In a robot tool changer, eight hardened 8 mm balls spread under this part and pull an aluminium tool plate against the coupler with up to 2.5 kN. Measured down from the mating face, the tight balls have their centres at 8.1 mm depth and 18.66 mm radius, evenly spaced from 22.5°. The coupler's 41.7 mm nose, with a 2.5 mm chamfer at its tip, enters from above and may arrive a few millimetres aside. The plate is 18 mm thick, bored 49 mm for its top 5 mm and 52 mm below that. From underneath, a tool adapter's 46.96 mm collar, 2.5 mm tall, must be centred. Sixty are needed a year, for daily tool changes among paint and solvent.

Balls under 2.5 kN would dent the aluminium plate, so the seat is a separate ring of bearing steel, turned, hardened and ground. It goes in from below at 52.05 mm, a light press, and stops against the plate's step. The balls pull it up against that step, so the press fit carries none of the clamping force.

The 42 mm bore guides the nose with 0.15 mm a side, and a 1.5 mm chamfer at its mouth helps to catch it: with the nose's own chamfer, up to about 4 mm aside. Below, a 45° cone opens from 42 to 47 mm, starting 4.8 mm under the mating face; the balls touch it at 5.3 mm. The 47 mm bore runs on to the bottom and centres the adapter's collar. Four scallops in the upper bore lie between the ball positions. The ring is hard chromed against paint and solvent, with press seat, bore and ball seat masked to keep their ground sizes. That leaves the bore and the ball seat as bare bearing steel, which rusts: both get a thin film of silicone-free grease, renewed whenever solvent has washed it off.

The part in build123d (millimetres):

```python
"""Locking ring."""

from math import cos, radians, sqrt, tan
from build123d import *

def evenly(count, first=0):
    return [first + k * 360 / count for k in range(count)]


MOUNT_ANGLES = evenly(4, 45)
PLATE_T, RING_D, RING_SEAT_D, RING_STEP = 18, 49, 52, -5
LOCK_BORE, SCALLOP_D, SCALLOP_R = 42, 9, 18.5
BALL_D = 8
BALL_Z = -8
BALL_HOLE_D = 8.2
CAM_FLAT_D = 28.9
TAPER_FOOT = -8.7
TAPER_ANGLE = 18
LOCK_RESERVE = 0.7  # the stroke that the piston has left when a tool is tight
BALL_R = CAM_FLAT_D / 2 + BALL_D / 2 / cos(radians(TAPER_ANGLE)) + (BALL_Z - TAPER_FOOT) * tan(radians(TAPER_ANGLE))
BALL_DROP = (BALL_HOLE_D - BALL_D) / 2
BALL_SEAT_Z = BALL_R - LOCK_RESERVE * tan(radians(TAPER_ANGLE)) + BALL_Z - BALL_DROP + BALL_D / sqrt(2) - LOCK_BORE / 2
RING_PRESS_D, RING_PILOT_D = RING_SEAT_D + 0.05, 47
LOCKING_RING = ([(RING_PRESS_D, -PLATE_T), (RING_PRESS_D, RING_STEP, -0.5), (RING_D - 0.3, RING_STEP), (RING_D - 0.3, 0)],
                [(RING_PILOT_D, -PLATE_T), (RING_PILOT_D, BALL_SEAT_Z - (RING_PILOT_D - LOCK_BORE) / 2), (LOCK_BORE, BALL_SEAT_Z), (LOCK_BORE, 0, -1.5)])


def outline(rows):
    """The closed polygon through rows (u, v, corner) as a face, with its corners rounded or chamfered."""
    with BuildSketch() as sketch:
        with BuildLine():
            Polyline(*[row[:2] for row in rows], close=True)
        make_face()
        for u, v, corner in (row for row in rows if len(row) == 3):
            vertex = sketch.vertices().sort_by_distance((u, v, 0))[0]
            fillet(vertex, corner) if corner > 0 else chamfer(vertex, -corner)
    return sketch.sketch


def half_section(outside, inside):
    return Plane.XZ * outline([(d / 2, *rest) for d, *rest in (*outside, *reversed(inside))])


with BuildPart() as lock_ring:
    revolve(half_section(*LOCKING_RING), Axis.Z)
    with BuildSketch():
        with PolarLocations(SCALLOP_R, 4, MOUNT_ANGLES[0]):
            Circle(SCALLOP_D / 2)
    extrude(amount=BALL_Z, mode=Mode.SUBTRACT)

result = lock_ring.part
```
